Inside a spring-clamped diode the rubber-edged wafer and a ceramic flange, both 26.1 mm across, have to be kept central in a steel tube of 28.5 mm bore while the stack is built and while it spins. Taking the shoulder of the copper base as zero, the stack to be centred reaches 11.55 mm, and the lowest edge of a 28 mm disc spring lies at 12.85 mm; none of the spring's clamping force may pass through this part. It sits between pieces 1200 V apart, in dry nitrogen at -40 to 150 °C, and 20,000 a year are required.

PTFE insulates, stands 150 °C and lets the stack slide past while it settles under the springs. A plain sleeve can be turned from tube with no tool of its own.

The outside is 28.3 mm and the bore 26.3 mm, so the wall is 1 mm and each fit has 0.2 mm of play across for assembly.

Its length is 12.45 mm. That covers the whole ceramic flange and stops 0.4 mm short of the springs. PTFE grows about 0.12 mm per metre and kelvin, which over 130 K is 0.2 mm on this length, so the sleeve stays out of the clamp's load when hot.

CAD program (build123d, mm):

```python
"""Wafer locator."""

from build123d import *

PLAY = 0.2  # across, round the loose pieces of the stack
HEX_T = 12.5
BOSS_H = 5
PEDESTAL_H = 2
WAFER_T = 0.4
FOIL_T = 0.1
DISC_T = 1.4
HEAD_T = 3
MICA_T = 0.25
THRUST_T = 3
WASHER_T = 1.3
TUBE_BORE = 28.5
LOCATOR_WALL, END_PLAY = 1, 0.4  # the PTFE stays out of the clamp's load
Z_BOSS = HEX_T + BOSS_H
Z_FOIL = Z_BOSS + PEDESTAL_H
Z_WAFER = Z_FOIL + FOIL_T + DISC_T
Z_DISC = Z_WAFER + WAFER_T
Z_POST = Z_DISC + DISC_T
Z_MICA = Z_POST + HEAD_T
Z_THRUST = Z_MICA + MICA_T
Z_WASHER = Z_THRUST + THRUST_T
Z_SPRING = Z_WASHER + WASHER_T
LOCATOR_D, LOCATOR_L = TUBE_BORE - PLAY, Z_SPRING - END_PLAY - Z_BOSS
LOCATOR_BORE = LOCATOR_D - 2 * LOCATOR_WALL
d = LOCATOR_D
bore = LOCATOR_BORE
height = LOCATOR_L
edge = 0

with BuildPart() as piece:
    with BuildSketch():
        Circle(d / 2)
        if bore:
            Circle(bore / 2, mode=Mode.SUBTRACT)
    extrude(amount=height)
    if edge:
        chamfer(piece.edges().filter_by(GeomType.CIRCLE), edge)

result = piece.part
```
